Two beams, front and rear, grip the upper yoke of a transformer core, press the coils down, and carry the core when it is lifted.

Datum: the yoke's centre; x along it, y outward, z up.

- Yoke: 1070 mm long, 180 high. With its pad, its face is at y = 190.
- Coil supports, 220 mm long, push up at z = -70, from y = 190 to 270, centred at x = 0 and ±445.
- Four upright M16 rods at x = ±222.5 and ±667.5, y = 250, pull down with 9 kN each.
- Two level M20 rods at x = ±555, z = 0 draw the beams together.
- Two M20 lifting rods at x = -590 and 490, y = 235, with nuts below, pull up with up to 9 kN each, if both beams' rods share the lift. Springs of 45 mm diameter round them press down on the beam with 2 kN.
- Front and rear should be the same piece.
- In oil, up to 94 °C. 400 a year.

The beam is loaded from three directions, and nuts must be reached on each. A channel with its back to the yoke suits that: the web presses on the yoke, the lower flange on the coil supports, and the rods pass through open flanges.

It is 140 mm high with 80 mm flanges, which cover the coil supports fully. An outer rod's 9 kN acts 222.5 mm from the middle of the nearest support. On a section modulus of 135 cm³ that is 15 MPa, so the beam hardly bends and the coils stay evenly pressed. The wall is 12 mm because the rods pull on the flanges 33 to 48 mm out from the web.

At 1380 mm the channel reaches past the last rods. The level rods go through the web beyond the yoke's ends, so the core needs no holes.

The lifting rods aren't symmetrical. I drill all four places, ±490 and ±590 mm, in the upper flange, so one piece serves front and rear. S235 channel of this heavy section has to be ordered specially, but then only needs sawing and drilling.

CAD program (OpenSCAD, mm):

```openscad
// Top clamp.

$fn = 96;

CORE_X = -190;
LEG_PITCH = 445;
PACKETS = [[180, 300], [160, 346], [120, 370]];  // strip width, depth of stack: 22.9 V a turn at 1.67 T
CORE_D = PACKETS[len(PACKETS) - 1][1];
// each tie rod is drawn up to 9 kN
CLAMP_L = 1380;
CLAMP_H = 140;
CLAMP_W = 80;
CLAMP_T = 12;
CLAMP_PAD = 5;
CLAMP_Y = CORE_D / 2 + CLAMP_PAD;
TIE_X = [for (k = [-1.5, -0.5, 0.5, 1.5]) CORE_X + k * LEG_PITCH];
TIE_Y = 250;
SIDE_ROD_X = 555;
HANGER_X = [-590, 490];
HANGER_Y = 235;
SIDES = [-1, 1];
eps = 0.1;

function row(pitch, count) = [for (k = [0 : count - 1]) (k - (count - 1) / 2) * pitch];

// A channel along Z about the origin, its back on x = 0 and its flanges toward +x.
module channel(height, width, wall, length) {
    linear_extrude(length, center = true)
        difference() {
            translate([0, -height / 2])
                square([width, height]);
            translate([wall, -height / 2 + wall])
                square([width, height - 2 * wall]);
        }
}

// Holes for side rods, tie rods, and hangers. The flange at +y faces away from the coils.
module clamp_holes(outer_d, outer_places) {
    // side rods, through the back
    for (z = row(2 * SIDE_ROD_X, 2))
        translate([-eps, 0, z])
            rotate([0, 90, 0])
                cylinder(d = 22, h = CLAMP_T + 2 * eps);

    // tie rods, through both flanges
    for (z = row(LEG_PITCH, len(TIE_X)))
        translate([TIE_Y - CLAMP_Y, 0, z])
            rotate([90, 0, 0])
                cylinder(d = 18, h = CLAMP_H + 2 * eps, center = true);

    // hangers, through the flange at +y
    for (z = outer_places)
        translate([HANGER_Y - CLAMP_Y, CLAMP_H / 2 + eps, z])
            rotate([90, 0, 0])
                cylinder(d = outer_d, h = CLAMP_T + 2 * eps);
}

difference() {
    channel(CLAMP_H, CLAMP_W, CLAMP_T, CLAMP_L);
    clamp_holes(22, [for (x = HANGER_X, s = SIDES) s * x]);  // one piece serves front and rear
}
```
